- Outer side wall of a small rubber track module; it supports one end of both wheel axles.
- Datum: drive axis and inside face; X towards the idler, Z up.
- Drive bearing: 22 mm outside, reaching 1.5 mm into the plate; its housing takes four M3 screws on a 28 mm circle, on the X and Z axes. An 8 mm shaft reaches 3 mm past the inside face.
- Posts of 9.97 mm at X 58 and 140, Z 0, and an axle of 7.99 mm at X 102, Z -25.75. Each reaches 1 mm in and takes an M4 screw from outside.
- Idler axle: 8 mm, sliding 9 mm along X about X 204. A block on the outside guides it, held by M3 screws from inside on a 20 mm square.
- A belt runs round the plate, its tooth tips 47.7 mm above and below the axle line.
- Load: up to 560 N radially at the drive bearing.
- Outdoor use. 600 a year, half of them mirrored about the axle line.

The plate has to place five axes accurately and still fit inside the belt. I make it 294 x 90 mm with round ends, which leaves 2.7 mm to the tooth tips on the straight runs. Laser-cut 6061-T6 sheet, 3.04 mm thick, gives the outline; the seats are then milled from the inside face in one set-up, so their spacing doesn't depend on the laser.

The bearing's seat is 22.01 mm and 1.5 mm deep. Less its chamfer and the bearing's, 560 N on 22 x 0.9 mm is 28 MPa. A 19 mm relief behind it keeps the inner ring free. Post seats are 10 mm and the axle's is 8.1 mm, all 1 mm deep.

The idler slot is 8.6 mm wide, looser than the axle, because the block guides it. The block's screws are countersunk into the inside face. Four open 4 mm holes stand at X 70 and 134. Anodising protects the surface.

The model, in CadQuery:

```python
"""Outer plate, drawn flat: X as in the brief, Y up (down for the left-hand plate), Z outwards from the inside face."""

import math
import cadquery as cq

HAND = 1  # 1: the right-hand module, with the drive at the rear; -1: the left-hand one, with its plates and their programs
PITCH = 9.525
TOOTH_H = 1.9
CORD_TO_LAND = 0.38  # on both faces; with the stock section the track stands 104.6 high
WHEEL_TEETH = 33
PITCH_R = WHEEL_TEETH * PITCH / (2 * math.pi)
WHEEL_R = PITCH_R - CORD_TO_LAND
M3 = 3
M4 = 4
CLEAR = {M3: 3.4, M4: 4.5}
WIDE_CLEAR = {M3: 3.6, M4: 5.5}  # where a pilot or a seat locates
SINK_D = {M3: 6.72, M4: 8.96}  # ISO 10642 heads
SLIP = 0.01  # g6 off a shaft, H7 in a bearing's seat
EDGE = 0.3
LARGE_D = 22
LARGE_SHOULDER = 19
SLEEVE_BORE = 8.1
ROLLER_D = 44
ROLLER_AT = (102, HAND * (ROLLER_D / 2 + TOOTH_H - WHEEL_R))
PLATE_H, PLATE_CENTRES = 90, 204
PLATE_T = 3.04  # the stock sheet nearest to 3
SHAFT_HOLE = 8.5
POSTS_AT = [(58, 0), (140, 0)]
FRAME_AT = [*POSTS_AT, ROLLER_AT]
POST_D = 10
SEAT_DEPTH = 1
OPEN_D = 4
OPEN_AT = [(x, HAND * z) for x in (70, 134) for z in (32.5, -7.5)]
MOUNT_PCD, MOUNT_SCREWS = 28, 4
PILOT_DEPTH, PILOT_RELIEF = 1.5, 0.4  # the plate's seat, and the room behind it for the inner ring
BLOCK_HOLES = 20
TRAVEL = 9
PLATE_SLOT_W = 8.6

# The plate with its through holes
plate = (
    cq.Workplane("XY")
    .pushPoints([(PLATE_CENTRES / 2, 0)])
    .slot2D(PLATE_CENTRES + PLATE_H, PLATE_H)
    .extrude(PLATE_T)
    .pushPoints([(PLATE_CENTRES, 0)])
    .slot2D(TRAVEL + PLATE_SLOT_W, PLATE_SLOT_W)
    .cutBlind(PLATE_T)
    .pushPoints([(0, 0)])
    .circle(SHAFT_HOLE / 2)
    .cutBlind(PLATE_T)
    .polarArray(MOUNT_PCD / 2, 0, 360, MOUNT_SCREWS)
    .circle(WIDE_CLEAR[M3] / 2)
    .cutBlind(PLATE_T)
    .pushPoints(FRAME_AT)
    .circle(CLEAR[M4] / 2)
    .cutBlind(PLATE_T)
    .pushPoints(OPEN_AT)
    .circle(OPEN_D / 2)
    .cutBlind(PLATE_T)
)

# Seats in the inside face
plate = (
    plate.pushPoints([(0, 0)])
    .circle((LARGE_D + SLIP) / 2)
    .cutBlind(PILOT_DEPTH)
    .pushPoints([(0, 0)])
    .circle(LARGE_SHOULDER / 2)
    .cutBlind(PILOT_DEPTH + PILOT_RELIEF)
    .pushPoints(POSTS_AT)
    .circle(POST_D / 2)
    .cutBlind(SEAT_DEPTH)
    .pushPoints([ROLLER_AT])
    .circle(SLEEVE_BORE / 2)
    .cutBlind(SEAT_DEPTH)
)

# The block's screws, sunk in the inside face
plate = (
    plate.faces("<Z")
    .workplane(origin=(PLATE_CENTRES, 0, 0))
    .rect(BLOCK_HOLES, BLOCK_HOLES, forConstruction=True)
    .vertices()
    .cskHole(CLEAR[M3], SINK_D[M3], 90)
)

# The rim of the bearing's seat
result = (
    plate.faces("<Z")
    .edges("%CIRCLE")
    .edges(cq.selectors.NearestToPointSelector((0, 0, 0)))
    .chamfer(EDGE)
)
```
